This ram of a hand strapping tool carries two shearing dies and a cutter down by 5.9 mm under 26 kN, and must be pulled up again by the cam that drives it. It runs in a slideway 51 mm long and 26 mm wide, whose left wall ends 68 mm above the sole; when open, measured from the slideway's left end and the sole, the follower (16 mm shaft, 32 x 16 mm roller) is at 26 and 56.9 mm, and the 16 mm wide cam turns about 26 and 92 mm, with a 6 mm return peg standing out 4 mm on each side, at rest 18 mm left of its axis. The dies' backs lie at 25.5 mm and their outer edges 11.5 mm either side of the centreline, the 4.76 mm cutter fills the right end from 46 mm and reaches up to 34 mm, and two lifter tabs, 4.7 mm high, enter from behind at 28.5 mm. Each die is held by two M4 screws at 13.5 and 40.5 mm and a 3 mm dowel at 27.5 mm, all 7.5 mm off the centreline, and the cutter hangs on a 3 mm pin on the centreline, 29.5 mm above the sole; 2,000 a year, oiled weekly.

The holder has to pass 26 kN from one roller to two dies, slide freely and be lifted without a spring. I forge it in 42CrMo4, mill it and nitride it, which gives hard sliding faces with little distortion.

At 50.9 x 25.9 mm it has 0.1 mm of play each way. A 16.4 mm slot takes roller and cam and leaves two 4.75 mm cheeks, which bear 26,000 / (2 x 4.75 x 16) = 171 MPa under the roller shaft. They end at 69 mm, because the pegs swing down to 71 mm. At the left, two posts rise to 101 mm and hook over the pegs with 0.1 mm of play, so the returning cam pulls the dies out of the strap.

Below, lips 1.2 mm deep take the dies' side thrust, and a step at 34 mm backs the cutter. A 5 mm high groove in the rear face lifts the tabs. Wells from above let a key reach the four die screws while the roller is out; once fitted, it covers them.

CAD program (OpenSCAD, mm):

```openscad
// Die holder, open. x = 0 lies 15 mm left of the slideway's left end, y = 0 on its centreline (+y to the rear), z = 0 at the sole.

$fn = 96;

END_PLAY = 0.2;
PIN_FIT = 0.02;
SNUG = 0.02;
MID = 21;
COVER_T = 8;
WALL_Y = 34;
WAY = [15, 66];
CAM = [41, 92];
CAM_R = 22;
THROW = 3.05;
CAM_W = 16;
SWING = 160;
ROLLER_BEARING_D = 16;
LIFT_R = 18;
LIFT_D = 6;
HOOK_TOP = 101;
HOOK_REACH = 1.6;
HOOK_PLAY = 0.1;
HOOK_BACK = [12, 81.5];
ROLLER_D = 32;
HOLDER_Z = 25.5;
HOLDER_FLOOR = 40;
HOLDER_TOP = 69;
WAY_PLAY = 0.05;
DIE_EDGE = 11.5;
DIE_LIP = 1.2;
DIE_SCREWS = [28.5, 55.5];
DIE_DOWEL = 42.5;
DIE_ROW = 7.5;
DIE_SEAT = 37;
DOWEL_D = 3;
CUTTER_X = 61;
CUTTER_TOP = 34;
CUTTER_PIN_Z = 29.5;
CUTTER_PIN_IN = 8.7;
LIFTER_Z = 28.5;
TAB_SLOT = [5, 2.4];
CLEAR = 4.5;  // M4, ISO 273 clearance hole
COUNTERBORE = 7.5;
eps = 0.01;

// the lobe points straight down at the end of the swing
LOBE_AT_REST = CAM + THROW * [cos(270 - SWING), sin(270 - SWING)];
ROLLER = [CAM[0], LOBE_AT_REST[1] - sqrt(pow(CAM_R + ROLLER_D / 2, 2) - pow(LOBE_AT_REST[0] - CAM[0], 2))];
HOLDER_HALF = (WALL_Y - COVER_T) / 2 - WAY_PLAY;

function xy(c) = [c[0], c[1]];
function unit(v) = v / norm(v);

// Points of the arc that rounds corner p between its neighbours a and b.
function fillet(a, p, b, r) =
    let (
        u = unit(a - p),
        v = unit(b - p),
        half = acos(u * v) / 2,
        centre = p + unit(u + v) * r / sin(half),
        start = p + u * r / tan(half) - centre,
        from = atan2(start[1], start[0]),
        sweep = (u[0] * v[1] - u[1] * v[0] < 0 ? 1 : -1) * (180 - 2 * half),
        n = ceil($fn * abs(sweep) / 360)
    )
    [for (i = [0 : n]) centre + r * [cos(from + sweep * i / n), sin(from + sweep * i / n)]];

// A face through corners [u, v] or [u, v, fillet radius].
module outline(corners) {
    n = len(corners);
    polygon([
        for (i = [0 : n - 1])
            let (c = corners[i])
            each len(c) == 3
                ? fillet(xy(corners[(i + n - 1) % n]), xy(c), xy(corners[(i + 1) % n]), c[2])
                : [c]
    ]);
}

// A block between two opposite corners.
module block(low, high) {
    translate(low) cube(high - low);
}

module holder_outline() {
    x0 = WAY[0] + WAY_PLAY;
    x1 = WAY[1] - WAY_PLAY;
    peg = CAM[0] - LIFT_R;
    hook = CAM[1] + LIFT_D / 2 + HOOK_PLAY;
    post = peg - LIFT_D / 2 - 0.3;
    low = HOLDER_Z - DIE_LIP;
    back = HOOK_BACK[0];
    knee = HOOK_BACK[1];
    outline([
        [x0, low], [x1, low], [x1, HOLDER_TOP, 2], [post, HOLDER_TOP, 14],
        [post, hook, 2.5], [peg + HOOK_REACH, hook], [peg + HOOK_REACH, HOOK_TOP, 2],
        [back, HOOK_TOP, 6], [back, knee, 4], [x0, knee - 5, 7]
    ]);
}

difference() {
    rotate([90, 0, 0])
        linear_extrude(2 * HOLDER_HALF, center = true)
            holder_outline();

    block([0, -CAM_W / 2 - END_PLAY, HOLDER_FLOOR], [WAY[1], CAM_W / 2 + END_PLAY, HOOK_TOP + eps]);

    // its lips line up the dies and take their side thrust
    block([WAY[0], -DIE_EDGE - SNUG, 0], [WAY[1], DIE_EDGE + SNUG, HOLDER_Z]);

    block([WAY[0], HOLDER_HALF - TAB_SLOT[1], LIFTER_Z], [WAY[1], MID, LIFTER_Z + TAB_SLOT[0]]);
    block([CUTTER_X, -MID, 0], [WAY[1], MID, CUTTER_TOP]);

    translate([ROLLER[0], 0, ROLLER[1]])
        rotate([90, 0, 0])
            cylinder(d = ROLLER_BEARING_D, h = 2 * HOLDER_HALF + 2 * eps, center = true);

    translate([CUTTER_X - CUTTER_PIN_IN, 0, CUTTER_PIN_Z])
        rotate([0, 90, 0])
            cylinder(d = DOWEL_D, h = CUTTER_PIN_IN + eps);

    for (y = [-DIE_ROW, DIE_ROW]) {
        translate([DIE_DOWEL, y, HOLDER_Z - eps])
            cylinder(d = DOWEL_D - PIN_FIT, h = 7 + eps);
        for (x = DIE_SCREWS) {
            translate([x, y, DIE_SEAT])
                cylinder(d = COUNTERBORE, h = HOOK_TOP - DIE_SEAT);
            translate([x, y, HOLDER_Z - eps])
                cylinder(d = CLEAR, h = DIE_SEAT - HOLDER_Z + 2 * eps);
        }
    }
}
```
